The metal fingertips of a small robot gripper need a soft, non-slip face.

Datum: the middle between two locating pins on the fingertip's gripping face. x runs toward the finger's end.

- The fingertip is 13.7 mm wide and 4.5 mm thick, flat, and ends square at x = 10.5. Toward the hand it continues.
- Two 4 mm pins at x = ±5 stand 1.5 mm out of the face.
- With the gripper shut, each metal face stops 3.08 mm short of the middle. The soft faces should just meet there without being squeezed.
- Grip force 40 N, on workpieces of 1.5 kg that may be oily.
- No workpiece may touch metal at the fingertip's sides or end.
- 200 a year.

Oil rules out natural rubber, so the pad is NBR. It is moulded, because it has to wrap the fingertip as one piece.

The face is 3 mm thick, which leaves 0.08 mm per side when the gripper shuts. It is 30 × 20 mm, round at the finger's end and square toward the hand. At 40 N on the roughly 300 mm² that its grooves leave, the pressure is only 0.13 MPa, so the rubber keeps its shape.

To hold 1.5 kg, the two faces need a friction of 1.5 × 9.81 / (2 × 40) = 0.18 at rest, and more when the arm speeds up. Smooth rubber on an oil film can fall to about 0.1, which holds only 0.8 kg. So the face has grooves 1 mm wide and 1 mm deep, every 4 mm both ways, to let the oil out. How much friction they win back isn't known yet: the grip must be tried with an oily 1.5 kg workpiece at the arm's full acceleration before the pads are used.

A rim 4.5 mm high runs along both sides and round the end, flush with the back of the metal. Its channel is 13.9 mm wide for the 13.7 mm fingertip and open toward the hand, so the finger can continue. The side walls are about 3 mm thick and the end wall 4.4 mm at its middle; at the corners between them 1.1 mm is left. Toward the hand the pad ends square at x = -15, at its full width of 20 mm, so that the side walls run on to there about 3 mm thick. With a round end they would thin to a sharp edge at x = -12.2, which would tear, and the metal's sides would be bare beside the last 2.8 mm of the face.

Two 4 mm holes fit over the pins, which take the sliding load along with the bond. The pins end 1.5 mm below the gripping face, so they don't touch the workpiece.

CAD program (CadQuery, mm):

```python
"""Finger pad. Its rim wraps the finger tip's sides and end.

z = 0 is the soft gripping face, and z runs toward the metal: the datum on the finger tip's face lies at z = 3.
"""

import cadquery as cq

LINK_CORE = 14
PAD = (30, 20, 3)
PAD_X = 24
PAD_PIN = 5
PAD_RIM = 4.5
TIP_END = 34.5
GROOVE = 1  # width and depth of the grooves that let oil out of the face
GROOVE_X, GROOVE_Y = range(-13, 12, 4), range(-8, 9, 4)  # their middles, placed to leave no thin slivers beside the holes

SLIDER = LINK_CORE / 2 - 0.15  # half the finger tip's width
PAD_CHANNEL = SLIDER + 0.1  # half the room for the finger tip inside the pad's rim

end, side = PAD[0] / 2, PAD[1] / 2

# square toward the hand, so the rim keeps its thickness
pad = (
    cq.Workplane("XY")
    .moveTo(-end, -side)
    .lineTo(end - side, -side)
    .threePointArc((end, 0), (end - side, side))
    .lineTo(-end, side)
    .close()
    .extrude(PAD[2] + PAD_RIM)
)

channel = cq.Workplane("XY", origin=(-PAD[0], 0, PAD[2])).box(
    PAD[0] + TIP_END - PAD_X + 0.1, 2 * PAD_CHANNEL, PAD_RIM, centered=(False, True, False)
)
grooves_across = cq.Workplane("XY").pushPoints([(x, 0) for x in GROOVE_X]).rect(GROOVE, 2 * PAD[1]).extrude(GROOVE)
grooves_along = cq.Workplane("XY").pushPoints([(0, y) for y in GROOVE_Y]).rect(2 * PAD[0], GROOVE).extrude(GROOVE)
pin_holes = cq.Workplane("XY").pushPoints([(-PAD_PIN, 0), (PAD_PIN, 0)]).circle(4 / 2).extrude(PAD[2])

result = pad.cut(channel).cut(grooves_across).cut(grooves_along).cut(pin_holes)
```
